- Runs along the inside of a hull wall, under the edge of a removable cover, and gives the cover's foam seal its seat.
- Distances run forward along the wall, from the face of the rear cross ledge. The front ledge lies 438.8 mm ahead; the seal continues from ledge to rail without a step.
- The wall is 6 mm steel, with 9 mm holes at 33, 205 and 377 mm, 12.5 mm below the seal's seat.
- The cover has 7 mm holes for M6 screws at 71, 240 and 409 mm, 12.5 mm from the wall. Round each, a 12 mm spacer ring passes through the foam.
- The cover with its lamp weighs 7 kg; a 3 g jolt pulls about 100 N on each rail.
- It is opened often, in wet and dirt.
- 120 a year, for both sides of the hull.

At 100 N the seal and the threads set the section, not strength. Square aluminium bar, 25 × 25 mm, needs only sawing, drilling and tapping.

The 25 mm width leaves 6.5 mm of foam on each side of a 12 mm spacer ring, so the foam isn't broken at the screws. The bar is 436.8 mm long, which leaves 1 mm to the ledge at each end. At the full 438.8 mm it would have no play, and a sawn bar might not go in between welded ledges. Measured from the bar's own rear end, each hole lies 1 mm less far forward than from the ledge. Sealant fills the gaps under the foam.

Three M6 holes go down into the bar for the cover. Three M8 holes go across it at mid-height for the wall screws. They are at least 32 mm apart along the bar, so no screw meets another. The M6 holes are blind, drilled 20 mm deep and tapped 16 mm. Right through, they would open into the hull, and water that passes a screw's head would run down inside the spacer ring, past the foam. The cover's M6 × 20 screws reach 13.4 mm into the bar, over twice their diameter, which is a long thread for a cover that is opened often. The M8 holes are tapped right through, so that the wall screws can enter from either side; these screws stay in, and are set in thread sealant.

All holes are central in the bar, so the same rail fits either wall.

CAD program (build123d, mm):

```python
"""Front rail. x runs forward, with the rear ledge's face at x = 15; the seal's seat is z = 0."""

from build123d import *

RAIL = 25  # square bar under the deck edges
FRONT_RAIL, FRONT_SCREWS, FRONT_SIDE_SCREWS = (15, 453.8), (86, 255, 424), (48, 220, 392)
RAIL_PLAY = 1  # at each end, between the welded ledges
DECK_HOLE = 20  # depth of the cover's M6 holes, tapped 16; blind, to keep water out of the hull
LOW = (Align.CENTER, Align.CENTER, Align.MIN)
CUT = Mode.SUBTRACT


def rod(d, z0, z1, at=((0, 0),), on=Plane.XY, mode=Mode.ADD):
    with Locations(*[on.location * Pos(x, y, z0) for x, y in at]):
        Cylinder(d / 2, z1 - z0, align=LOW, mode=mode)


def block(xs, ys, zs, mode=Mode.ADD):
    with Locations((sum(xs) / 2, sum(ys) / 2, sum(zs) / 2)):
        Box(*(abs(b - a) for a, b in (xs, ys, zs)), mode=mode)


def drill(d, depth, at=((0, 0),), on=Plane.XY):
    """Blind holes down from a face, each with its drill point."""
    rod(d, -depth, 0, at, on, CUT)
    with Locations(*[on.location * Pos(x, y, -depth) * Rot(180, 0, 0) for x, y in at]):
        Cone(d / 2, 0, 0.3 * d, align=LOW, mode=CUT)


span = (FRONT_RAIL[0] + RAIL_PLAY, FRONT_RAIL[1] - RAIL_PLAY)
deck_screws = FRONT_SCREWS
wall_screws = FRONT_SIDE_SCREWS

with BuildPart() as bar:
    block(span, (-RAIL / 2, RAIL / 2), (-RAIL, 0))
    drill(6, DECK_HOLE, [(x, 0) for x in deck_screws])
    rod(8, -RAIL / 2, RAIL / 2, [(x, -RAIL / 2) for x in wall_screws], Plane.XZ, CUT)

result = bar.part
```
